The live shaft of an air-driven drilling spindle carries a collet and is driven from behind at 7,500 rpm with up to 0.36 N m. Datum is the front face of its bearings. Behind it sit two bearings of 8 mm bore (0 to 8 mm), a sleeve, a third bearing (23.3 to 27.3), an M8x0.5 nut (to 30.8) and a drive slot 3 mm wide and 6.5 mm deep that starts at 31.3. Ahead, a dust cover has bores of 10.6 mm (1 to 3.5) and 9.2 mm (5.5 to 7.5) with a drained gutter between. An M9x0.5 collet nut covers 11 to 22.2 mm. The collet tapers 8 degrees a side, is 7 mm across at 17.5 mm, and ends in a 5.2 mm tail at 7.9 mm. Shanks of 4 mm reach 18.8 mm behind the datum. Loads are 150 N of thrust and 30 N sideways at 22.2 mm ahead. A spanner must hold the shaft. Make 1,500 yearly, for wet use.

True running decides this part. It is turned from stainless steel 420, hardened, and ground, with the collet taper ground from the bearing journals.

A 10.4 mm collar, 4.5 mm long, backs the bearings. It runs 0.1 mm clear in the cover, and its front edge stands in the gutter, where it slings coolant off. The front is 9 mm thick for the nut's thread, with 8 mm spanner flats between nut and cover.

The taper opens to 7 mm at the mouth and leaves 0.7 mm of wall under the thread root, the thinnest place. A 5.4 mm bore clears the collet's tail, and a 4.2 mm bore takes the shank. Side load bends the hollow 8 mm journal with 30 N x 26.2 mm, or 17 MPa.

The rear ends in a tang 2.92 mm thick that enters the slot by 6 mm. Its 0.08 mm of play passes torque without forcing the shaft sideways, and 0.3 mm chamfers help it in.

CAD program (CadQuery, mm):

```python
"""Spindle. z runs rearward from its front end; the datum, the front face of the bearings, is at z = 17.5."""

from math import radians, tan
import cadquery as cq

PROJECTION = 14.7
TOOL_DEPTH = 41
EDGE = 0.3
RELIEF = 1
UNDERCUT = 0.8
PLAY = 0.04
SPINDLE_BEARING = (8, 16, 4)  # angular contact: a matched pair back to back in front, the third sprung
JOURNAL_D = SPINDLE_BEARING[0]
NOSE_L = 24.5
SPIGOT_L = 9
TAIL_BEARING_SINK = 1
COVER_H = 2
COVER_GAP = 0.3
COVER_L = 7.5
SPINDLE_D, SPINDLE_AF, SPINDLE_FLAT_Z, FLAT_L = 9, 8, 6.2, 2.8  # M9x0.5, flats for an 8 mm spanner
SPINDLE_OUT = 10
COLLAR_D = 10.4
COLLAR_Z = 13
TOOL_BORE, TAPER_D, TAPER_ANGLE, TAPER_END_D, TAPER_HOLE_L = 4.2, 7, 8, 5.4, 11
TANG_D, TANG_W, TANG_L, TANG_LEAD = 7, 3, 6.5, 0.3  # the tang is in its slot before the screwed housing around the bearings catches its thread
LOCK_NUT_L = 3.5
NOSE_X = COVER_H + COVER_GAP
SEAM_X = NOSE_X + NOSE_L
LOCK_NUT_X = SEAM_X + SPIGOT_L - TAIL_BEARING_SINK
TANG_X = LOCK_NUT_X + LOCK_NUT_L

TANG_Z = SPINDLE_OUT + TANG_X
SPINDLE_L = TANG_Z + TANG_L
LOCK_THREAD_Z = SPINDLE_OUT + LOCK_NUT_X + RELIEF - EDGE
TAPER_L = (TAPER_D - TAPER_END_D) / 2 / tan(radians(TAPER_ANGLE))
TOOL_BORE_L = TOOL_DEPTH - PROJECTION + SPINDLE_OUT

# (diameter, z) along the outside, from the nose to the tang
SHAFT_OUT = [
    (SPINDLE_D - 2 * EDGE, 0),
    (SPINDLE_D, EDGE),
    (SPINDLE_D, COLLAR_Z),
    (COLLAR_D, COLLAR_Z),
    (COLLAR_D, SPINDLE_OUT + COVER_L),
    (JOURNAL_D, SPINDLE_OUT + COVER_L),
    (JOURNAL_D, LOCK_THREAD_Z - RELIEF),
    (JOURNAL_D - UNDERCUT, LOCK_THREAD_Z - RELIEF),
    (JOURNAL_D - UNDERCUT, LOCK_THREAD_Z),
    (JOURNAL_D, LOCK_THREAD_Z),
    (JOURNAL_D, TANG_Z - (JOURNAL_D - TANG_D) / 2),
    (TANG_D, TANG_Z),
    (TANG_D, SPINDLE_L - EDGE),
    (TANG_D - 2 * EDGE, SPINDLE_L),
]
# (diameter, z) along the bore, down to its 140 degree drill point
SHAFT_IN = [
    (TAPER_D, 0),
    (TAPER_END_D, TAPER_L),
    (TAPER_END_D, TAPER_HOLE_L),
    (TOOL_BORE, TAPER_HOLE_L + (TAPER_END_D - TOOL_BORE) / 2 * tan(radians(20))),
    (TOOL_BORE, TOOL_BORE_L),
    (0, TOOL_BORE_L + TOOL_BORE / 2 / tan(radians(70))),
    (0, SPINDLE_L),
]

spindle = (
    cq.Workplane("XZ")
    .polyline([(d / 2, z) for d, z in SHAFT_IN + SHAFT_OUT[::-1]])
    .close()
    .revolve(360, (0, 0, 0), (0, 1, 0))
)

for z, length, across in (
    (SPINDLE_FLAT_Z, FLAT_L, SPINDLE_AF),
    (TANG_Z, TANG_L, TANG_W - 2 * PLAY),
):  # spanner flats, tang
    x = (across + SPINDLE_D) / 2
    flats = (
        cq.Workplane("XY", origin=(0, 0, z))
        .pushPoints([(-x, 0), (x, 0)])
        .rect(SPINDLE_D, 2 * SPINDLE_D)
        .extrude(length)
    )
    spindle = spindle.cut(flats)

spindle = spindle.edges("|Y").edges(">Z").chamfer(TANG_LEAD)

result = spindle
```
